This is the foot of a hollow motor in an exoskeleton's joint drive, and it passes the screw's thrust, 3.7 kN up and 6.3 kN down, into the drive's case; 400 are needed a year. With z measured up from the case's deck, the deck offers a 17 mm recess 2.5 deep and M4 screws at ±9 by ±7 mm that reach 6 mm above it, two 30 x 42 x 7 angular contact bearings stand from z = 10 to 24, and a flat clamp ring with M2.5 screws at ±17 by ±17 mm holds them down. A 12 mm ball screw passes through the middle, a spindle 34 mm across turns from z = 7 upward, and the motor's 60 mm housing, bored 54 mm, sits down at z = 15 with two opposite M3 x 8 countersunk screws on the y axis at z = 19.5, which end 21.7 mm from the motor's axis. The deck lies between two ears of the case, which stand 61 mm apart along x and, from z = 8 down, slope in to 43 mm at the deck.

Bearing seat and housing spigot must run true to each other, so I turn both in one chucking, from 7075-T6.

The seat is 42 mm, with a shoulder at z = 10 that takes the downward thrust. Upward thrust goes through the clamp ring. The top face ends at z = 23.7, 0.3 mm below the bearings' top, so the ring lands on the bearings and nips them.

Under the spindle the floor lies at z = 6.5 and leaves it 0.5 mm. That floor holds the four M4 threads, and a 13.5 mm bore lets the screw through. A 16.6 mm pilot enters the deck's recess with 0.4 mm of play, so that the motor can be centred on its linkage.

Outside, the foot widens from 38 to 60 mm to meet the housing. The ring around the bearings is 6 mm thick and has room for the M2.5 threads.

The part in build123d (millimetres):

```python
"""Motor base."""

from math import radians, sin, tan
from build123d import *

PITCH = {2: 0.4, 2.5: 0.45, 3: 0.5, 4: 0.7, 5: 0.8, 6: 1, 8: 1.25, 10: 1.5, 20: 2.5}
MOTOR_R, SPIGOT_R = 30, 27
HOUSING_Z = 15
THRUST_Z = 10
RING_Z = 24
HOUSING_SCREW_Z = 19.5
BASE_SCREWS, BASE_FLOOR = [(x, y) for x in (-9, 9) for y in (-7, 7)], 6.5
BASE_TOP = RING_Z - 0.3  # the clamp ring lands on the thrust bearings and nips them
RING_SCREWS = [(x, y) for x in (-17, 17) for y in (-17, 17)]
BASE_OUT = [(7.9, -2), (8.3, -1.6), (8.3, 0), (19, 0), (MOTOR_R, 9, 10), (MOTOR_R, HOUSING_Z), (26.98, HOUSING_Z), (26.98, BASE_TOP - 0.5), (26.5, BASE_TOP)]
BASE_IN = [(6.75, -2), (6.75, BASE_FLOOR), (19, BASE_FLOOR), (19, THRUST_Z), (21, THRUST_Z), (21, BASE_TOP - 0.4), (21.4, BASE_TOP)]  # seat of two 71806 bearings


def rounded_path(corners, radii, closed):
    """Lines through the corners, joined by arcs of those radii."""
    ends, edges = [], []
    for k, (corner, radius) in enumerate(zip(corners, radii)):
        if not radius:
            ends.append((corner, None, corner))
            continue
        back, on = (corners[k - 1] - corner).normalized(), (corners[(k + 1) % len(corners)] - corner).normalized()
        half = radians(back.get_angle(on)) / 2
        crown = corner + (back + on).normalized() * (radius / sin(half) - radius)
        ends.append((corner + back * (radius / tan(half)), crown, corner + on * (radius / tan(half))))
    for k, (first, crown, last) in enumerate(ends):
        if crown is not None:
            edges.append(Edge.make_three_point_arc(first, crown, last))
        following = ends[(k + 1) % len(ends)][0]
        if (closed or k + 1 < len(ends)) and (following - last).length > 1e-6:
            edges.append(Edge.make_line(last, following))
    return edges


def outline(points):
    """A face within corners (x, y) or (x, y, radius)."""
    area = sum(a[0] * b[1] - a[1] * b[0] for a, b in zip(points, [*points[1:], points[0]]))
    points = points if area > 0 else points[::-1]
    return Face(Wire(rounded_path([Vector(p[0], p[1]) for p in points], [p[2] if len(p) > 2 else 0 for p in points], True)))


def turn(outside, inside=(), mode=Mode.ADD):
    """Revolves a turned profile about z."""
    revolve(Plane.XZ * outline([*outside, *reversed(inside)]), Axis.Z, mode=mode)


def drill(mouths, way, d, depth, lead=0.0, head=None, far_lead=0.0):
    """Holes from those points along way. lead: a chamfer or countersink at the mouth; head: (diameter, depth) of a wider first step."""
    r = d / 2
    first = head[0] / 2 if head else r
    profile = [(0, 0), *([(first + lead, 0), (first, lead)] if lead else [(first, 0)])]
    if head:
        profile += [(first, head[1]), (r, head[1])]
    profile += [*([(r, depth - far_lead), (r + far_lead, depth)] if far_lead else [(r, depth)]), (0, depth)]
    cutter = Solid.revolve(Plane.XZ * outline(profile), 360, Axis.Z)
    add([Plane(origin=mouth, z_dir=way).location * cutter for mouth in mouths], mode=Mode.SUBTRACT)


def tap(mouths, way, d, depth):
    """Blind tapped holes, drilled three pitches deeper than the thread."""
    drill(mouths, way, d - PITCH[d], depth + 3 * PITCH[d], head=(d, depth))


def at_z(z, spots):
    return [(x, y, z) for x, y in spots]


Y = Vector(0, 1, 0)
Z = Vector(0, 0, 1)

with BuildPart() as part:
    turn(BASE_OUT, BASE_IN)
    drill(at_z(BASE_FLOOR, BASE_SCREWS), -Z, 4, BASE_FLOOR)
    tap(at_z(BASE_TOP, RING_SCREWS), -Z, 2.5, 6.5)
    for out in (Y, -Y):
        drill([out * SPIGOT_R + Z * HOUSING_SCREW_Z], -out, 3, 7)

result = part.part
```
